Inside a robot's wheel, this part holds a motor's stator on a fixed axle. Distances run outboard from the axle's 30 mm shoulder. The seat is 20 mm across and 16 long, with a key 6 wide and 14 long, centred at 8, its top 12.5 from the axis; a 24 mm support ring bears on the far end. The stator has a 56 mm bore, runs from 0 to 26, and has a 4 mm keyway in line with the axle's key, 29.8 deep from the axis. Its end turns reach -6, outside radius 32. A sensor board sits inboard of them on two M3 screws at radius 26.5, 48 and 92 degrees clockwise from the keys, seen from outboard. Leads leave the axle inboard of the shoulder, within radius 17. The rotor's 38 mm hub turns from 17.5 outward. Torque is 19 N m, reversing, at up to 100 °C. We need 400 a year.

I turn it from 6061-T6, which is light and carries the winding's heat to the axle. It also grows more than the steel stator, so the 0.08 mm press tightens when hot.

A web 16 mm long fills the axle's seat. The key then bears with 19,000 / 11.25 = 1,690 N on 2.5 × 8 mm, or 84 MPa, a third of yield. Outboard, a cup 44 mm wide and 10 deep lets the rotor's hub run inside the stator with 3 mm to spare, which shortens the motor. A recess of the same width, 7 mm deep, clears the leads inboard. The rim round the cup is 6 mm thick.

A flange 62 mm across stops the stator. It is 7 mm thick, so the sensor board clears the end turns by 1 mm. The 4 mm key's pocket times the stator to the board's two M3 threads.

The part in CadQuery (millimetres):

```python
"""Stator hub. z runs outboard along the axle, whose 30 mm shoulder lies at z = -27; both keys lie toward +y."""

import math
import cadquery as cq

LEAD = 0.5  # lead-in chamfer of seats and shafts
ROTOR_BEARING_Z = -9.5
SUPPORT_RING = (17, 24, 1.5)  # DIN 988, between stator hub and rotor bearings
AXLE_D = 20
KEY_W = 6
KEYWAY_TOP = 12.8
STATOR_KEY_W = 4
STATOR_KEY_L = 22
STATOR_KEY_SEAT = 25.5
STATOR_BORE = 56
STATOR_Z = -27
STATOR_L = 26
HUB_Z, HUB_FLANGE_R, HUB_CUP_R, HUB_WEB = -34, 31, 22, (-27, ROTOR_BEARING_Z - SUPPORT_RING[2])
HALL_ANGLE = 20
HALL_HOLE_R = 26.5
HALL_HOLE_ANGLES = (-22, 22)
PRESS_HUB = 0.08
SLIDE_FIT = 0.04
PITCH = {3: 0.5, 4: 0.7, 5: 0.8, 6: 1, 8: 1.25}
TAP_DRILL = {3: 2.5, 4: 3.3, 5: 4.2, 6: 5, 8: 6.8}
TAPPED = {3: 5.5, 5: 13, 6: 10, 8: 20}  # depth of blind threads
RUN_OUT = 3  # the drill goes so many pitches deeper


def polar(r, degrees):
    return r * math.cos(math.radians(degrees)), r * math.sin(math.radians(degrees))


def tan(degrees):
    return math.tan(math.radians(degrees))


def round_piece(corners):
    """A round piece from its half section (r, z)."""
    return cq.Workplane("XZ").polyline(corners).close().revolve(360, (0, 0), (0, 1))


def tapped_hole(m):
    """A tapped hole that runs up from z = 0 and ends in the drill's point."""
    r = TAP_DRILL[m] / 2
    depth = TAPPED[m]
    bottom = depth + RUN_OUT * PITCH[m]
    return round_piece([(0, 0), (m / 2, 0), (m / 2, depth), (r, depth), (r, bottom), (0, bottom + r / tan(59))])


HUB_R, HUB_BORE_R, HUB_END = (STATOR_BORE + PRESS_HUB) / 2, (AXLE_D + SLIDE_FIT) / 2, STATOR_Z + STATOR_L
HUB_OUTSIDE = [(HUB_FLANGE_R, HUB_Z), (HUB_FLANGE_R, STATOR_Z), (HUB_R, STATOR_Z), (HUB_R, HUB_END - 1), (HUB_R - LEAD, HUB_END)]
STATOR_MIDDLE = STATOR_Z + STATOR_L / 2
HUB_CUP = [(HUB_CUP_R, HUB_END), (HUB_CUP_R, HUB_WEB[1]), (HUB_BORE_R, HUB_WEB[1])]
HUB_BACK = [(HUB_BORE_R, HUB_WEB[0] + LEAD), (HUB_BORE_R + LEAD, HUB_WEB[0]), (HUB_CUP_R, HUB_WEB[0]), (HUB_CUP_R, HUB_Z)]
HUB_HOLES = [polar(HALL_HOLE_R, HALL_ANGLE + a) for a in HALL_HOLE_ANGLES]

keyway = cq.Workplane("XY", origin=(0, 0, HUB_Z)).box(KEY_W, KEYWAY_TOP, HUB_END - HUB_Z, centered=(True, False, False))
stator_keyway = (
    cq.Workplane("ZX", origin=(0, STATOR_KEY_SEAT, STATOR_MIDDLE))
    .slot2D(STATOR_KEY_L, STATOR_KEY_W)
    .extrude(STATOR_KEY_W)
)

hub = round_piece([*HUB_OUTSIDE, *HUB_CUP, *HUB_BACK]).cut(keyway).cut(stator_keyway)
for x, y in HUB_HOLES:
    hub = hub.cut(tapped_hole(3).translate((x, y, HUB_Z)))

result = hub
```
